This swivel joins a toy car's axle pod to its body, turns through 180° under up to 0.7 N m, and lets six thin motor and mist leads pass along its axis; the car needs two, so 200,000 a year. From the pivot, with the twist axis rising outward at 35° to the pod, it runs in an ABS bearing from 1.7 mm outboard to 12.7 mm inboard, 16.2 mm across near the pivot and 16.4 mm at its inboard end, with a recess 25.6 mm across for a flange, then carries a cam and a bevel gear up to 23 mm inboard, both bored 16 mm with flats 13.65 mm apart and held by a DIN 471 16 x 1 circlip, and ends in a 13.2 mm bearing from 26 to 36 mm. In the pod, ribs 20 and 34 mm out leave a level gap of 3.5 mm, centred 4 mm below the pivot; they begin 7 mm to each side above the gap, and 4.2 mm below it. Two screw bosses, 5.2 mm across in the gap, stand 27 mm out, 9.5 mm to each side.

Acetal runs on ABS with little grease, and a moulding can combine a round journal with a flat key at 35° to it.

- The journal is 16 mm across, with 0.2 mm of play near the pivot and 0.4 mm at the bearing's inboard end. A flange of 25 x 2.6 mm takes the thrust.
- Flats 13.6 mm apart drive cam and gear. Even a plain 13.6 mm tube there sees only about 2 MPa at 0.7 N m.
- A 13 mm tail gives a second bearing behind the gear, so the gear isn't overhung.
- The bore is 9 mm at the flange and widens to about 9.9 mm at the tail for draft. That leaves 1.6 mm of wall in the tail and ample room for the leads.
- A tongue 26 mm wide lies in the pod's gap. For draft it thins from 3.6 mm in the middle to 3.3 mm at its edges, and the ribs touch it where it is about 3.5 mm thick. Notches round the screw bosses stop it from pulling out.
- Two cheeks make the tongue a channel, which stiffens it and guides the leads into the bore.
- The mould parts between the flats; one slide draws the bore and one the channel.

CAD program (CadQuery, mm):

```python
"""Journal. A hollow journal with a flange, a tail for its second bearing, and a tongue of channel section that lies level in the pod's neck.
The origin is the pivot, with z outward along the twist axis and y down. The tongue is first drawn as it lies in the pod: from the axle, 59 mm out from the pivot, with y toward the body and z up."""

import math
import cadquery as cq

HALF_BASE = 145
PIVOT_Y = 86  # from the car's middle to the pivot; HALF_BASE is the same to the axle
SLANT = 35  # each twist axis points up and outward by this angle, so that the body rolls over between the pods into an arch
LEAST_DRAFT = 0.6
PLAY = 0.2
BOSS_D = 5.4
NECK_SCREW = (9.5, 32)
COLLAR_L = 4
COLLAR_RECESS = 2.3
JOURNAL_D, JOURNAL_BORE, JOURNAL_FLATS, JOURNAL_END = 16, 9, 13.6, -26
JOURNAL_FLANGE_R, JOURNAL_FLANGE_T = 12.5, 2.6
TAIL_D = 13
TAIL_END = -36
TONGUE_W = 26
TONGUE_T = 3.6
TONGUE_Z = -4
TONGUE_END = 24
TONGUE_CHEEKS, CHEEK_EDGE = (4.2, 6.6), [(25, -2.4), (36, 5.2), (42.5, 5.2), (50, 7.6), (62, 7.6)]  # they make a channel of the tongue: x, and (y, z) in the pod
BEARING_END = -12.7
BEVEL_HEEL = -23
CLIP_GROOVE, CLIP_T = 15.2, 1  # circlip DIN 471 16 x 1


def sin(angle):
    return math.sin(math.radians(angle))


def cos(angle):
    return math.cos(math.radians(angle))


def tan(angle):
    return math.tan(math.radians(angle))


def turned(profile):
    """A solid of revolution about z from (radius, z) corners."""
    return cq.Workplane("XZ").polyline(profile).close().revolve(360, (0, 0, 0), (0, 1, 0))


def swivel(pivot_y):
    """The plane of a twist axis that points toward -y: z along the axis, outward, and y down."""
    return cq.Plane(origin=(0, pivot_y, 0), xDir=(-1, 0, 0), normal=(0, -cos(SLANT), sin(SLANT)))


POD_SWIVEL = swivel(HALF_BASE - PIVOT_Y)


def to_swivel(body):
    """A body drawn in the pod, moved to the frame of the twist axis."""
    return cq.Workplane(obj=body.val().moved(cq.Location(POD_SWIVEL).inverse))


JOURNAL_FACE = COLLAR_L - COLLAR_RECESS + PLAY / 2


def tongue_channel():
    """The room between the tongue's cheeks, which opens along the twist axis."""
    width, length, height = 2 * TONGUE_CHEEKS[0], 32, 60 - JOURNAL_FACE
    grow = 2 * height * tan(0.5)
    return (
        cq.Workplane("XY", origin=(0, 5, JOURNAL_FACE))
        .rect(width, length)
        .workplane(offset=height)
        .rect(width + grow, length + grow)
        .loft(ruled=True)
    )


face = JOURNAL_FACE
back, r = face + JOURNAL_FLANGE_T, JOURNAL_FLANGE_R

corners = ((-TONGUE_W / 2, -1), (0, -1), (TONGUE_W / 2, -1), (TONGUE_W / 2, 1), (0, 1), (-TONGUE_W / 2, 1))
plate = (
    cq.Workplane("XZ", origin=(0, TONGUE_END, 0))
    .polyline([(x, TONGUE_Z + z * (TONGUE_T / 2 - abs(x) * tan(LEAST_DRAFT))) for x, z in corners])
    .close()
    .extrude(-(HALF_BASE - PIVOT_Y))
)
notches = (  # notches for the neck's bosses
    cq.Workplane("XY", origin=(0, 0, TONGUE_Z))
    .pushPoints([(way * (NECK_SCREW[0] + 5), NECK_SCREW[1]) for way in (1, -1)])
    .slot2D(10 + BOSS_D + PLAY, BOSS_D + PLAY)
    .extrude(TONGUE_T, both=True)
)
cheeks = (
    cq.Workplane("YZ")
    .polyline([(CHEEK_EDGE[0][0], TONGUE_Z), (CHEEK_EDGE[-1][0], TONGUE_Z), *CHEEK_EDGE[::-1]])
    .close()
    .extrude(TONGUE_CHEEKS[1], both=True)
)
tongue = (
    to_swivel(plate.cut(notches))
    .union(to_swivel(cheeks).cut(tongue_channel()))
    .intersect(turned([(0, back - 0.5), (r - 1.4, back - 0.5), (r + 40, back + 20), (r + 40, 60), (0, 60)]))  # its root flares from the flange
)

flange = (
    cq.Workplane("XZ")
    .polyline([
        (0, face + 0.2),
        (r, face + 0.2 + r * tan(0.6)),
        (r, back - r * tan(0.6)),
        (0, back),
        (-r, back - r * tan(0.6)),
        (-r, face + 0.2 + r * tan(0.6)),
    ])
    .close()
    .extrude(r, both=True)
    .intersect(cq.Workplane("XY").circle(r).extrude(2 * back, both=True))
)
# the journal's section with its two flats
keyed = (
    cq.Workplane("XY", origin=(0, 0, JOURNAL_END))
    .circle(JOURNAL_D / 2)
    .extrude(BEARING_END - JOURNAL_END)
    .intersect(cq.Workplane("XY").rect(JOURNAL_FLATS, 40).extrude(2 * JOURNAL_END))
)
shaft = cq.Workplane("XY", origin=(0, 0, face))
seat = BEVEL_HEEL - 0.05
journal = (
    flange
    .union(shaft.circle((JOURNAL_D + 5) / 2).extrude(1))
    .union(shaft.circle(JOURNAL_D / 2).extrude(BEARING_END - 0.1 - face))
    .union(keyed)
    .union(tongue)
    .cut(turned([(CLIP_GROOVE / 2, seat), (JOURNAL_D, seat), (JOURNAL_D, seat - CLIP_T - 0.1), (CLIP_GROOVE / 2, seat - CLIP_T - 0.1)]))
    .cut(turned([(JOURNAL_D / 2 - 0.5, JOURNAL_END), (JOURNAL_D / 2 + 0.5, JOURNAL_END), (JOURNAL_D / 2 + 0.5, JOURNAL_END + 1)]))
    .union(turned([(0, TAIL_END), (TAIL_D / 2 - 0.4, TAIL_END), (TAIL_D / 2, TAIL_END + 0.4), (TAIL_D / 2, JOURNAL_END), (0, JOURNAL_END)]))
)
top = back + 0.2
bore = turned([(0, TAIL_END), (JOURNAL_BORE / 2 + (top - TAIL_END) * tan(0.6), TAIL_END), (JOURNAL_BORE / 2, top), (0, top)])
journal = journal.cut(bore)  # the leads' way

result = journal
```
